The lid completes a hollow marker carrier, 145 mm long and 124 mm wide, on top of a quadcopter; with x aft and z up, it meets the lower shell along a seam through (-95, 19.5), (-77, 20.5), (-67, 23), (-57, 28.5), (-32, 26), (-24, 16.5), (-16, 13.5), (-6, 20), (11, 20), (26, 13.8), (46, 10.2) and (70, 8.4), its corners rounded to 4 mm. Seats in the shell, at least 6.8 mm across and 1.2 mm deep with floors at z = 15, lie at x = -43.5, y = ±13 and x = 6, y = ±15, and there 2.9 x 13 mm tapping screws from above must bite 6 mm into pillars with tops at z = 10.5. It carries 15 mm balls centred at (-72, 0, 35), (-25, -58, 24) and (47, 10, 25), the second leaning out along (-0.45, -0.8, 0.35) and the others upright, each on an M3 stud with a 3 mm spacer and open to 30 N knocks; 50 lids a year.

Screw length sets the posts. To bite 6 mm below z = 10.5, a 13 mm screw needs its head at z = 17.5, deep inside the body. So each post is a tube, 8.4 mm outside, with a 6.2 mm well that takes head and driver from the roof down.

Below the head each post ends in a 6.4 mm peg, which stands on its seat's floor at z = 15. The post's shoulder stays 0.2 mm above the shell, so the screws clamp peg on floor and do not bend the thin skin.

The roof is a curved skin of about 1.1 mm, z = 33 at its highest. Each ball's centre is 10 mm from its seat, so 30 N gives 300 N mm there. A ring of 11 mm joins every insert's boss to the skin all round. A shallow recess gives the spacers of the two upright balls a flat seat; the leaning ball's boss stands about 1.5 mm proud of the skin, flat on top, so 30 N gives about 345 N mm at the skin there. Powder-printed PA12 forms skin, tubes and slanted boss in one piece, without a mould.

CAD program (FreeCAD, mm):

```python
"""Carrier lid."""

import math
import FreeCAD as App
import Part
from FreeCAD import Vector

M3 = 3
M3_PRINTED = 3.4
SPACER_SHORT = 3
POD_WALL = 1.1
POD_ROWS = [(-85, 7, 13, 23), (-72, 11, 13.5, 26.5), (-58, 20, 14, 31), (-33, 39, 9.5, 33), (-17, 51, 6.5, 32.5),
            (0, 62, 5.5, 31), (10, 59, 5.5, 29), (28, 42, 5, 24), (46, 24, 4.5, 17), (60, 12, 4.5, 14)]  # x, half width, underside, top
POD_ENDS = dict(start=(6, "dome"), end=(8, "dome"))
POD_ROOM, POD_TAPER = (-77, 56), POD_ROWS[-2][0]  # nose and tail are solid beyond the room, which draws in earlier where the tail tapers steeply
POD_SEAM = [(-95, 19.5), (-77, 20.5), (-67, 23), (-57, 28.5), (-32, 26), (-24, 16.5), (-16, 13.5), (-6, 20), (11, 20), (26, 13.8), (46, 10.2), (70, 8.4)]
POD_POSTS = [(x, s * y) for x, y in ((-43.5, 13), (6, 15)) for s in (-1, 1)]
PILLAR_JOINT = 15
POST_SEAT = 17.5
POST_PEG = 6.4
BALL_FLAT = 7
RING_D, RING_UNDER, RING_H = 11, 4, 9  # a ring ties each marker's boss to the wall all round
MARKERS = [((-72, 0, 35), (0, 0, 1)), ((-25, -58, 24), (-0.45, -0.8, 0.35)), ((7, -69, 18), (0.1, -0.95, 0.3)), ((47, 10, 25), (0, 0, 1))]  # centre, stud


def outline(corners):
    """A face on the XZ plane through corners (x, z) or (x, z, radius)."""
    points = [Vector(c[0], 0, c[1]) for c in corners]
    arcs, ends = [], []
    for i, c in enumerate(corners):
        p = points[i]
        if len(c) == 2:
            arcs.append([])
            ends.append((p, p))
            continue
        r = c[2]
        a = (points[i - 1] - p).normalize()
        b = (points[(i + 1) % len(points)] - p).normalize()
        half = a.getAngle(b) / 2
        start, end = p + a * (r / math.tan(half)), p + b * (r / math.tan(half))
        middle = p + (a + b).normalize() * (r / math.sin(half) - r)
        arcs.append([Part.Arc(start, middle, end).toShape()])
        ends.append((start, end))
    edges = []
    for arc, a, b in zip(arcs, ends, ends[1:] + ends[:1]):
        edges += [*arc, Part.LineSegment(a[1], b[0]).toShape()]
    return Part.Face(Part.Wire(edges))


def spline(points, ways):
    """A cubic spline through points at parameters 0, 1, 2..., with the given derivatives at its ends."""
    last = len(points) - 1
    first_pole, last_pole = points[0] + ways[0] / 3, points[-1] - ways[1] / 3
    factors, values = [0], [first_pole]
    for k in range(1, last):
        before = 1 / 4 if k == 1 else 1 / 6
        after = 1 / 4 if k == last - 1 else 1 / 6
        pivot = 1 - before - after - before * factors[-1]
        values.append((points[k] - values[-1] * before) * (1 / pivot))
        factors.append(after / pivot)
    poles = [last_pole]
    for k in range(last - 1, 0, -1):
        poles.append(values[k] - poles[-1] * factors[k])
    curve = Part.BSplineCurve()
    curve.buildFromPolesMultsKnots([points[0], first_pole, *poles[::-1], points[-1]], [4] + [1] * (last - 1) + [4],
                                   [float(k) for k in range(last + 1)], False, 3)
    return curve.toShape()


def section(x, half, z0, z1, mid, powers=(2.6, 5)):
    """The carrier's outline across X at x: a full oval, rounder above its widest line than below."""
    edges = []
    for high, power in zip((z1 - mid, z0 - mid), powers):
        turns = [k * math.pi / 400 for k in range(401)]
        rise = [abs(math.sin(t)) ** (2 / power) if 0 < k < 400 else 0 for k, t in enumerate(turns)]
        fine = [Vector(x, half * math.copysign(abs(math.cos(t)) ** (2 / power), math.cos(t)), mid + high * r) for t, r in zip(turns, rise)]
        run = [0]
        for a, b in zip(fine, fine[1:]):
            run.append(run[-1] + (b - a).Length)
        points = [fine[0]]
        for k in range(1, 20):
            s = run[-1] * k / 20
            i = sum(r <= s for r in run) - 1
            points.append(fine[i] + (fine[i + 1] - fine[i]) * ((s - run[i]) / (run[i + 1] - run[i])))
        points.append(fine[-1])
        ways = [Vector(0, 0, way * high).normalize() * (run[-1] / 20) for way in (1, -1)]
        edges.append(spline(points, ways))
    return Part.Wire(edges)


def domed(row, depth):
    """Rows that close an end over depth."""
    x, half, z0, z1, mid = row
    return [(x + depth * (1 - math.sqrt(1 - f * f)), half * f, mid + (z0 - mid) * f, mid + (z1 - mid) * f, mid) for f in (0.15, 0.3, 0.45, 0.6, 0.75, 0.87, 0.95, 1)]


def even(rows, count=36):
    """Rows at even steps, on curves that pass through the given ones and never overshoot them."""
    steps = [math.hypot(b[0] - a[0], max(abs(v - u) for u, v in zip(a[1:], b[1:]))) for a, b in zip(rows, rows[1:])]
    rates = [[(v - u) / h for u, v in zip(a, b)] for a, b, h in zip(rows, rows[1:], steps)]
    slopes = [rates[0], *([2 * p * q / (p + q) if p * q > 0 else 0 for p, q in zip(a, b)] for a, b in zip(rates, rates[1:])), rates[-1]]
    out = []
    for i in range(count):
        s, k = i * sum(steps) / (count - 1), 0
        while k < len(steps) - 1 and s > steps[k]:
            s, k = s - steps[k], k + 1
        t, h = s / steps[k], steps[k]
        out.append([(1 + 2 * t) * (1 - t) ** 2 * a + t * (1 - t) ** 2 * h * p + t * t * (3 - 2 * t) * b + t * t * (t - 1) * h * q
                    for a, b, p, q in zip(rows[k], rows[k + 1], slopes[k], slopes[k + 1])])
    return out


def pod_body(wall=0):
    """The marker carrier's outer body, or the room within a wall."""
    rows = [(x - wall * (x >= POD_TAPER), half - 1.3 * wall, z0 + wall, z1 - wall, z0 + 0.35 * (z1 - z0)) for x, half, z0, z1 in POD_ROWS]
    nose, tail = (rows[0][0] + wall, *rows[0][1:]), (rows[-1][0] - wall, *rows[-1][1:])
    rows = domed(nose, POD_ENDS["start"][0] - wall) + rows[1:-1] + domed(tail, wall - POD_ENDS["end"][0])[::-1]
    return Part.makeLoft([section(*row) for row in even(rows)], True, False, False, 8)


def above_seam():
    return outline([POD_SEAM[0], *[(x, z, 4) for x, z in POD_SEAM[1:-1]], POD_SEAM[-1], (POD_SEAM[-1][0], 50), (POD_SEAM[0][0], 50)])


def marker_axis(marker, back):
    """The point on a marker's stud so far behind the ball's centre, and the stud's direction."""
    way = Vector(*marker[1]).normalize()
    return Vector(*marker[0]) - way * back, way


STUD_SEAT = BALL_FLAT + SPACER_SHORT


def pod_room(markers):
    """The carrier's hollow, less the rings of these markers."""
    room = pod_body(POD_WALL).common(Part.makeBox(POD_ROOM[1] - POD_ROOM[0], 200, 100, Vector(POD_ROOM[0], -100, -30)))
    for m in markers:
        room = room.cut(Part.makeCylinder(RING_D / 2, RING_H, *marker_axis(m, STUD_SEAT + RING_UNDER)))
    return room


markers = MARKERS[:2] + MARKERS[3:]

posts = []
inner = pod_body(POD_WALL / 2)
for x, y in POD_POSTS:
    peg = Part.makeCylinder(POST_PEG / 2, 2, Vector(x, y, PILLAR_JOINT))
    peg = peg.makeChamfer(0.4, [e for e in peg.Edges if e.CenterOfMass.z < PILLAR_JOINT + 0.1])
    post = peg.fuse(Part.makeCylinder(4.2, 25, Vector(x, y, PILLAR_JOINT + 1.4))).removeSplitter()
    posts.append(post.common(inner))

seam = above_seam()
seam.translate(Vector(0, -80, 0))
lid = pod_body().cut(pod_room(markers))
lid = lid.common(seam.extrude(Vector(0, 160, 0)))
lid = lid.multiFuse(posts).removeSplitter()
for x, y in POD_POSTS:  # wells for the screws
    lid = lid.cut(Part.makeCylinder(3.1, 25, Vector(x, y, POST_SEAT)))
    lid = lid.cut(Part.makeCylinder(M3_PRINTED / 2, POST_SEAT - PILLAR_JOINT, Vector(x, y, PILLAR_JOINT)))

seats = [marker_axis(m, STUD_SEAT) for m in markers]
lid = lid.multiFuse([Part.makeCylinder(3.6, 5, seat, way * -1) for seat, way in seats]).removeSplitter()
for seat, way in seats:
    lid = lid.cut(Part.makeCylinder(3.6, 4, seat, way))
    lid = lid.cut(Part.makeCylinder(M3 / 2 + 0.5, 6, seat, way * -1))

result = lid.removeSplitter()
Part.show(result)
```
